- Fixed friction plate of a small motor brake: six springs press a lined disc against it with 48 N in all.
- Datum: its friction face, z away from the disc.
- Lining: 21 mm inside, 26 mm outside. The disc's boss, 19 mm across, reaches in as far as z = 1.6.
- It rests on three spacers, 3.44 mm across, at radius 15 mm, at 0°, 120° and 240°. An M2 countersunk screw goes through each from behind.
- It is fitted last, over a rotor of 19.05 mm.
- It lies in a 36 mm bore. Rods 2 mm thick pass at radius 16.9 mm, at 60°, 180°, 300° and -20°.
- Stator parts begin at z = 2.25.
- 3,000 a year.

Only 2.25 mm is free behind the friction face, so the plate is 1.9 mm thick and its screws are sunk flush. The countersinks are 4.5 mm across and 1.15 mm deep, which leaves 0.75 mm of straight hole under each head.

The bore is 21 mm, the lining's own inside diameter. The whole lining is therefore backed, while the rotor passes with almost 1 mm all round and the boss turns freely.

Outside, 35.4 mm leaves 0.3 mm to the housing's bore. Four notches, 3 mm wide and round-bottomed at radius 15.7 mm, let the rods by with 0.2 mm under them.

The outline is cut by laser from DC01 sheet, which needs no die. The screw holes are then drilled and countersunk. Sheet is not flat enough for a brake whose air gap is tenths of a millimetre, so both faces are ground.

The part in FreeCAD (millimetres):

```python
"""Counterplate."""

import math
import FreeCAD as App
import Part
from FreeCAD import Vector

BODY_D = 40
M2_HOLE = 2.2
M2_SINK = 4.5
TIE_ANGLES = (60, 180, 300)
DOWEL_ANGLE = 20
PASSING = (*TIE_ANGLES, -DOWEL_ANGLE)  # the rods that pass the plate: three tie screws and a dowel
PASS_D, PASS_FLOOR = 3, 15.7  # grooves for the tie screws and the dowel
BRAKE_R = 15
BRAKE_ANGLES = (0, 120, 240)
COUNTER_T = 1.9
PLATES_D, COUNTER_BORE = 35.4, 21  # armature and counterplate; the latter passes over the rotor


def polar(r, angle):
    return r * math.cos(math.radians(angle)), r * math.sin(math.radians(angle))


def notch(width, floor, height):
    """Round-bottomed, and open toward +x."""
    r = width / 2
    x = floor + r
    bottom = Part.Arc(Vector(x, r, 0), Vector(floor, 0, 0), Vector(x, -r, 0)).toShape()
    sides = Part.makePolygon([
        Vector(x, -r, 0),
        Vector(R_BODY, -r, 0),
        Vector(R_BODY, r, 0),
        Vector(x, r, 0),
    ])
    opening = Part.Wire([bottom] + sides.Edges)
    return Part.Face(opening).extrude(Vector(0, 0, height))


R_BODY = BODY_D / 2


def brake_plate(bore, thickness):
    """The blank of armature and counterplate."""
    blank = Part.makeCylinder(PLATES_D / 2, thickness)
    # the seam of the rim falls in a groove
    blank.rotate(Vector(0, 0, 0), Vector(0, 0, 1), TIE_ANGLES[0])
    blank = blank.cut(Part.makeCylinder(bore / 2, thickness))
    for a in PASSING:
        groove = notch(PASS_D, PASS_FLOOR, thickness)
        groove.rotate(Vector(0, 0, 0), Vector(0, 0, 1), a)
        blank = blank.cut(groove)
    return blank


plate = brake_plate(COUNTER_BORE, COUNTER_T)
for a in BRAKE_ANGLES:
    x, y = polar(BRAKE_R, a)
    plate = plate.cut(Part.makeCylinder(M2_HOLE / 2, COUNTER_T, Vector(x, y, 0)))
    # 90 degree countersink, as deep as its radius
    sink = Part.makeCone(0, M2_SINK / 2, M2_SINK / 2, Vector(x, y, COUNTER_T - M2_SINK / 2))
    plate = plate.cut(sink)

result = plate
Part.show(result)
```
